Please design the left-hand bracket that holds the brush on a pool-floor robot. x is forward from the wheel axis, y outward from the middle, z up from the floor.

It stands on the chassis deck, top face at z 32. Two M5 screws come up from below at x 180 and 212, y 143, through slots that allow 3 mm of travel each way for tightening the belt. It holds the brush's bush, 10 mm across, on the axis x 287, z 35. A belt guard lies against its inner face at y 126, on two 2.9 mm tapping screws at x 265.4, z 39 and x 247.7, z 42.2. On top it carries a flat bar, 24 mm wide, underside at z 88, by one M5 screw at x 287, y 114.

On land it takes 80 N upward at the brush axis. The belt pulls with about 130 N toward the wheel. Chlorinated water, 300 a year.

Three faces are wanted: an upright one for the bush and guard, and two level ones for deck and bar. One piece of 3 mm 316 sheet gives all three with two bends. It is laser-cut and needs no tool of its own.

The foot folds outward to the screws at y 143, and the bar's seat folds inward over the guard. The foot is 60 mm long and tapped M5, because nobody can hold a nut under the shell while tightening the belt from below.

The web stands on edge to the brush's load, so the foot is the weak place. The 80 N at the brush pull the front screw with 80 x 121 / 46 = 210 N, 15 mm beside the web: 3.2 N m on about 25 x 3 mm, or 85 MPa. The sheet's 3 mm also give the bush enough length to be pressed in. The web has an opening above the guard's screws.

The part in OpenSCAD (millimetres):

```openscad
// Left cheek. Carries a brush shaft, the belt's guard and the front bar.

$fn = 96;
eps = 0.1;

WHEEL_R = 87.5;
BRUSH_X = 287;
BRUSH_Z = 35;
BAR_W = 24;
BAR_SCREW_Y = 114;
FRONT_BAR_Z = 88;
GUARD_SCREWS = [22, 40];
CHEEK_Y = 126;
CHEEK_FOOT_X = [166, 226];
CHEEK_SCREWS_X = [180, 212];
CHEEK_SCREW_Y = 143;
STEEL_T = 3;
DECK_Z = 32;

BELT_FALL = atan2(WHEEL_R - BRUSH_Z, BRUSH_X);

t = STEEL_T;
x0 = CHEEK_FOOT_X[0];
x1 = CHEEK_FOOT_X[1];
low = DECK_Z + 2 * t;
high = FRONT_BAR_Z - 2 * t;
x2 = BRUSH_X - BAR_W / 2;
x3 = BRUSH_X + BAR_W / 2;

function polar(radius, angles) = [for (a = angles) radius * [cos(a), sin(a)]];

function unit(v) = v / norm(v);

// The arc of radius r that rounds corner p between its neighbours.
function rounded(before, p, after, r) =
    let (
        a = unit(before - p),
        b = unit(after - p),
        angle = acos(a * b),
        centre = p + unit(a + b) * r / sin(angle / 2),
        start = p + a * r / tan(angle / 2) - centre,
        from = atan2(start[1], start[0]),
        sweep = (cross(-a, b) > 0 ? 1 : -1) * (180 - angle),
        steps = ceil($fn * abs(sweep) / 360)
    )
    [for (i = [0 : steps]) centre + r * [cos(from + sweep * i / steps), sin(from + sweep * i / steps)]];

// A polygon through [u, v] or [u, v, corner radius].
module outline(corners) {
    n = len(corners);
    xy = [for (c = corners) [c[0], c[1]]];
    polygon([
        for (i = [0 : n - 1])
            each len(corners[i]) == 3
                ? rounded(xy[(i + n - 1) % n], xy[i], xy[(i + 1) % n], corners[i][2])
                : [xy[i]]
    ]);
}

// An (x, z) profile, extruded from that y toward -y.
module side_view(y, h) {
    translate([0, y, 0]) rotate([90, 0, 0]) linear_extrude(h) children();
}

// A sheet's bend, of inside radius t, and the leg behind it.
// The bend's axis is the x axis; the leg runs toward +y, above it.
module flange(from, to, length, r = 4) {
    step = 360 / $fn;
    intersection() {
        translate([from - 1, 0, 0]) rotate([90, 0, 90]) linear_extrude(to - from + 2)
            polygon(concat(
                [[-2 * t, -eps]],
                polar(2 * t, [180 : -step : 90]),
                [[length + 1, 2 * t], [length + 1, t]],
                polar(t, [90 : step : 180]),
                [[-t, -eps]]
            ));
        translate([0, 0, -1]) linear_extrude(2 * t + 2)
            outline([[from, -2 * t - 1], [to, -2 * t - 1], [to, length, r], [from, length, r]]);
    }
}

module side_hole(d, x, z) {
    side_view(CHEEK_Y + t + eps, t + 2 * eps) translate([x, z]) circle(d = d);
}

module upright_hole(d, x, y, z) {
    translate([x, y, z - eps]) cylinder(d = d, h = t + 2 * eps);
}

module cheek() {
    difference() {
        union() {
            side_view(CHEEK_Y + t, t) outline([
                [x0, low], [x1, low], [x1, low + 4], [240, low + 4, 4], [244, 28, 4], [x3, 20, 12],
                [x3, high], [x2, high], [x2, high - 5], [232, high - 5, 20], [x0, low + 14, 6]
            ]);
            translate([0, CHEEK_Y - t, high]) mirror([0, 1, 0]) flange(x2, x3, 20);
            translate([0, CHEEK_Y + 2 * t, low]) mirror([0, 0, 1]) flange(x0, x1, 21);
        }
        side_view(CHEEK_Y + t + eps, t + 2 * eps)
            outline([[234, 58, 3], [280, 52, 4], [284, 70, 4], [246, 70, 4]]);
        side_hole(10, BRUSH_X, BRUSH_Z);
        for (u = GUARD_SCREWS)
            side_hole(3.2, BRUSH_X - u * cos(BELT_FALL), BRUSH_Z + u * sin(BELT_FALL));
        upright_hole(5.5, BRUSH_X, BAR_SCREW_Y, FRONT_BAR_Z - t);
        for (x = CHEEK_SCREWS_X)  // M5
            upright_hole(5, x, CHEEK_SCREW_Y, DECK_Z);
    }
}

cheek();
```
